Between a machine's support arm and its operator console sits a spacer on which the console can be turned and then locked. Below it lies a 5 mm steel plate, 130 x 76 mm, through which an M16 bolt stands up 35 mm from underneath. Above it lies the console's stand, a 6 mm plate 160 mm wide that reaches 35 mm from the bolt's axis toward the operator and further on the other side. The console weighs about 13 kg, and someone may lean on it with 200 N, 200 mm above the stand's plate. Twelve a year; the air is damp.

I make this a plain disc of 70 mm 6061 bar, sawn to 45 mm, drilled, tapped and anodised. Its 35 mm radius just reaches the stand's front edge, the widest support the stand can use on that side.

The M16 thread runs right through. The bolt fills 35 mm of it, more than two diameters in aluminium, and ends 10 mm below the stand. Slackening the bolt lets the console turn, and tightening it clamps the disc on the plate below.

Two M6 screws, 44 mm apart, hold the stand from above. A person leaning makes 200 x 200 = 40,000 N·mm; over the 35 mm radius that is about 1,140 N shared by both screws, which M6 in 16 mm deep holes carries easily.

CAD program (build123d, mm):

```python
"""Console swivel."""

from build123d import *

SWIVEL_D = 70
SWIVEL_H = 45
SWIVEL_SCREWS = [(-22, 0), (22, 0)]
CUT = Mode.SUBTRACT


def ends(span):
    return (min(span), max(span)) if isinstance(span, tuple) else (-span / 2, span / 2)


def pad(axis, span, sketch, mode=Mode.ADD):
    low, high = ends(span)
    plane = {"X": Plane.YZ.offset(low), "Y": Plane.XZ.offset(-high), "Z": Plane.XY.offset(low)}[axis]
    extrude(plane * sketch, amount=high - low, dir=plane.z_dir, mode=mode)


def boss(axis, span, d, at=((0, 0),), mode=Mode.ADD):
    with BuildSketch() as sketch:
        with Locations(*at):
            Circle(d / 2)
    pad(axis, span, sketch.sketch, mode)


def holes(axis, span, d, at=((0, 0),)):
    boss(axis, span, d, at, CUT)


with BuildPart() as p:
    boss("Z", (0, SWIVEL_H), SWIVEL_D)
    holes("Z", (0, SWIVEL_H), 16)
    holes("Z", (SWIVEL_H - 16, SWIVEL_H), 6, SWIVEL_SCREWS)

result = p.part
```
